This piece slides on one leg of an earmuff's headband to set the size, and carries the hinge of the cup's yoke. Take the centre of the leg's arc as datum, with angles downward from level and the piece drawn fully out. The leg is 44 mm wide, from 93.8 to 96.5 mm radius, and ends at 10 degrees; its edges, 1.8 mm wide, are set back 1 mm from the inner face. Sunk from its outer face are a track 6.6 mm wide and 0.8 mm deep, ten notches 1.1 mm deep, 2.1 degrees apart, and a square last one 2.2 mm deep at 8.6 degrees. Travel is 21 degrees, stopped at both ends.

The hinge axis lies at 96 mm and 36.4 degrees. The yoke has a gap of 20.4 mm, a 3.8 mm pin, a swing of 110 degrees and a sprung tooth 8 mm wide and 0.55 mm high that should click at both ends. It loads the hinge with 1.2 N m. Round the hinge axis, counted downward from level outward, the tooth stands at 154.4 degrees with the yoke folded and at 44.4 degrees with it open. Yearly need: 300,000.

It must slide, spring and carry a hinge, so I mould it in acetal. The channel is 44.4 mm wide. On each side five lips, 6 mm long, reach 1.6 mm behind the leg's set-back edges; a window over each lets the mould halves meet there without side cores.

A tongue 13 mm long, 14 mm wide and 1.5 mm thick is cut free in the back. Its pawl is 2.2 mm high, so it stays sprung in the shallow notches and fills the last, whose square end stops it. Lifting it over the leg's tip at assembly strains the tongue once by 1.5 × 1.5 × 2.2 / 13² = 2.9%. The channel's closed end, at 31 degrees, is the inner stop.

The hinge lug is 20 mm wide on a neck 4 mm thick, which bends at 1,200 / (20 × 4² / 6) = 23 MPa. Two notches in its eye, 110 degrees apart, take the yoke's tooth.

The model, in CadQuery:

```python
"""Sleeve, drawn about the centre of the leg's arc. X points outward at mid_angle below level, so places lie at their angle from level less mid_angle; Z runs across the leg."""

import cadquery as cq
from math import atan2, cos, degrees, radians, sin, sqrt, tan

crown_r, shoulder_r, leg_r = 60, 17, 93.8
crown_angle, leg_start = 30, -24.5
band_t = 2.7
step_t = 1
band_w = 44
step_w = 1.8
leg_end = 10
track_w = 6.6
stop_angle = 8.6
travel = 21  # of a sleeve, in degrees: 35 mm, for heads 114 to 146 mm from crown to ear (EN 352-1: 115, 130 and 140)
sleeve_in, sleeve_out, sleeve_crown = 92.6, 98.8, 0.9
mouth_angle, foot_angle, mid_angle = -3, 32.6, 15
play, side_wall = 0.2, 3
lip_angles, lip_l = (3, 9, 15, 21, 27), 6
tongue_w, tongue_l, tongue_t, slot_w, pawl_l, pawl_h = 14, 13, 1.5, 1.2, 0.7, 2.2  # 10 N from notch to notch, 13 N out of the last
lug_w, eye_r, neck_t = 20, 3.6, 4
sleeve_w = band_w + 2 * (play + side_wall)
track_r = leg_r + band_t
tongue_r = sleeve_out + sleeve_crown - tongue_t
hinge_r = 96
hinge_angle = 36.4
nub_r = 6
fold = 110  # swing of a yoke: on an average head it then hangs plumb, and the knuckle stays clear of the skull
bore_d = 4
leaf_w = 8
click_h = 0.55
click_angle = 258
cup_z = 63.5
cushion_h = 8
pivot_z = 7


def polar(radius, angle):
    return cq.Vector(radius * cos(radians(angle)), radius * sin(radians(angle)), 0)


shoulder = polar(crown_r - shoulder_r, 90 + crown_angle)
leg_offset = shoulder + polar(leg_r - shoulder_r, leg_start)
leg_centre = cq.Vector(leg_offset.x, nub_r + polar(hinge_r, hinge_angle).y, 0)
hinge = leg_centre - polar(hinge_r, hinge_angle)
pivot = cq.Vector(-cushion_h - pivot_z, cup_z, 0)
arm_angle = degrees(atan2(pivot.y - hinge.y, pivot.x - hinge.x))
eye = polar(hinge_r, hinge_angle - mid_angle)
pawl = polar(track_r, stop_angle - mid_angle)


def both_sides(half):
    """A closed outline from its half above the x axis."""
    return half + [(x, -y) for x, y in half[::-1] if y]


def flat_plane(origin, angle):
    """A plane parallel to XY with its x axis turned by angle."""
    return cq.Plane(origin, polar(1, angle), (0, 0, 1))


def lip_windows():
    """The openings in the sleeve's back through which its lips are moulded."""
    across = band_w / 2 + play - step_w / 2
    depth = 12
    flare = 2 * depth * tan(radians(1))
    windows = cq.Workplane("YZ")
    for angle in lip_angles:
        for side in (1, -1):
            windows = windows.union(
                cq.Workplane("YZ", origin=(sleeve_in - 2, polar(leg_r, angle - mid_angle).y, side * across))
                .rect(lip_l + 0.2, step_w + 0.2)
                .workplane(offset=depth)
                .rect(lip_l + 0.2 + flare, step_w + 0.2 + flare)
                .loft(ruled=True)
            )
    core = cq.Workplane(flat_plane((0, 0, 0), 180)).circle(leg_r + step_t - play).extrude(sleeve_w, both=True)
    return windows.cut(core)


def tongue_relief(margin=0):
    """The room under the sleeve's tongue, which thins it."""
    return (
        cq.Workplane("YZ", origin=(0, pawl.y + (slot_w - tongue_l) / 2, 0))
        .rect(tongue_l + slot_w + 2 * margin, tongue_w + 2 * (slot_w + margin))
        .extrude(sleeve_out)
        .intersect(cq.Workplane("XY").circle(tongue_r + margin).extrude(sleeve_w / 2, both=True))
    )


def click_tooth(gap):
    """The detent's tooth, with x outward from the face of the sleeve's eye, wider by gap at each flank."""
    return both_sides([(1.8, 2.9 + gap), (-click_h, 0.15 + gap)])


half, channel = sleeve_w / 2, band_w / 2 + play
back = track_r + play
start_angle = mouth_angle - mid_angle - 1
start = cq.Plane((0, 0, 0), polar(1, start_angle), polar(1, start_angle - 90))
sweep_angle = foot_angle - mouth_angle + 1

section = (
    cq.Sketch()
    .arc((sleeve_out, half), (sleeve_out + sleeve_crown, 0), (sleeve_out, -half))
    .segment((sleeve_out, -half), (sleeve_in, 0.15 - half))
    .segment((sleeve_in, 0.15 - half), (sleeve_in, half - 0.15))
    .segment((sleeve_in, half - 0.15), (sleeve_out, half))
    .assemble()
    .vertices(">X")
    .fillet(1)
)
sleeve = cq.Workplane(start).placeSketch(section).revolve(sweep_angle, (0, 0, 0), (0, 1, 0))
foot_y = polar(sleeve_out - 1, foot_angle - mid_angle).y
sleeve = sleeve.cut(cq.Workplane("XZ", origin=(0, foot_y, 0)).rect(300, 100).extrude(-20))

# channel for the band; its closed end is the inner stop
stop = cq.Plane(polar(track_r, leg_end + travel - mid_angle), (0, 0, 1), polar(1, 89))
sleeve = sleeve.cut(
    cq.Workplane(start)
    .polyline(both_sides([(sleeve_in - 1, channel + 0.08), (back - 0.1, channel), (back, track_w / 2)]))
    .close()
    .revolve(sweep_angle, (0, 0, 0), (0, 1, 0))
    .cut(cq.Workplane(stop).rect(100, 100).extrude(20))
)

# lips behind the band's stepped edges
lips = (
    cq.Workplane(flat_plane((0, 0, channel - step_w), 180))
    .circle(leg_r + step_t - play)
    .circle(sleeve_in + 0.1)
    .extrude(step_w + 0.5)
    .intersect(
        cq.Workplane("XY", origin=(0, 0, channel - step_w))
        .pushPoints([polar(leg_r, angle - mid_angle).toTuple()[:2] for angle in lip_angles])
        .rect(10, lip_l)
        .extrude(step_w + 0.5)
    )
)
sleeve = sleeve.union(lips).union(lips.mirror("XY"))
sleeve = sleeve.cut(lip_windows()).cut(tongue_relief())

# slanted mouth
sleeve = sleeve.cut(
    cq.Workplane(flat_plane((0, 0, 0), mouth_angle - mid_angle))
    .moveTo(sleeve_in - 1, 6.6)
    .threePointArc((sleeve_in + 2.4, 4.2), (back + 0.1, 0))
    .lineTo(back + 0.6, 0)
    .lineTo(sleeve_out + 2, 4.6)
    .lineTo(sleeve_out + 2, -3)
    .lineTo(sleeve_in - 1, -3)
    .close()
    .extrude(sleeve_w, both=True)
)

# pawl: a ramp toward the notches, a square face toward the stop
sleeve = sleeve.union(
    cq.Workplane("XY", origin=pawl.toTuple())
    .polyline([(2, 0), (-pawl_h, 0), (-pawl_h, -pawl_l), (2, -pawl_l - pawl_h - 2)])
    .close()
    .extrude(track_w / 2 - 2 * play, both=True)
)

# slot that frees the sprung tongue
sleeve = sleeve.cut(
    cq.Workplane("YZ", origin=(back, pawl.y, 0))
    .polyline(
        both_sides(
            [
                (0, tongue_w / 2),
                (-tongue_l, tongue_w / 2),
                (-tongue_l, tongue_w / 2 + slot_w),
                (slot_w, tongue_w / 2 + slot_w),
            ]
        )
    )
    .close()
    .extrude(5, both=True)
)

# hinge lug
neck_y = -sqrt(eye_r**2 - (neck_t / 2) ** 2)
sleeve = sleeve.union(
    cq.Workplane(flat_plane(eye, hinge_angle - mid_angle))
    .moveTo(-neck_t / 2, -nub_r - 1)
    .lineTo(neck_t / 2, -nub_r - 1)
    .lineTo(neck_t / 2, neck_y)
    .threePointArc((0, eye_r), (-neck_t / 2, neck_y))
    .close()
    .moveTo(0, 0)
    .circle(bore_d / 2)
    .extrude(lug_w / 2, both=True)
)
root = eye + polar(nub_r + 1, hinge_angle - mid_angle - 108)
sleeve = sleeve.edges("|Z").edges(cq.selectors.NearestToPointSelector(root.toTuple())).fillet(1)  # root of the neck

# notches in which the yoke clicks shut and open
shut_angle = click_angle + arm_angle - 180 - mid_angle
for angle in (shut_angle, shut_angle - fold):
    sleeve = sleeve.cut(
        cq.Workplane(flat_plane(eye + polar(eye_r, angle), angle))
        .polyline(click_tooth(0.05))
        .close()
        .extrude(leaf_w / 2 + 2 * play, both=True)
    )

result = sleeve
```
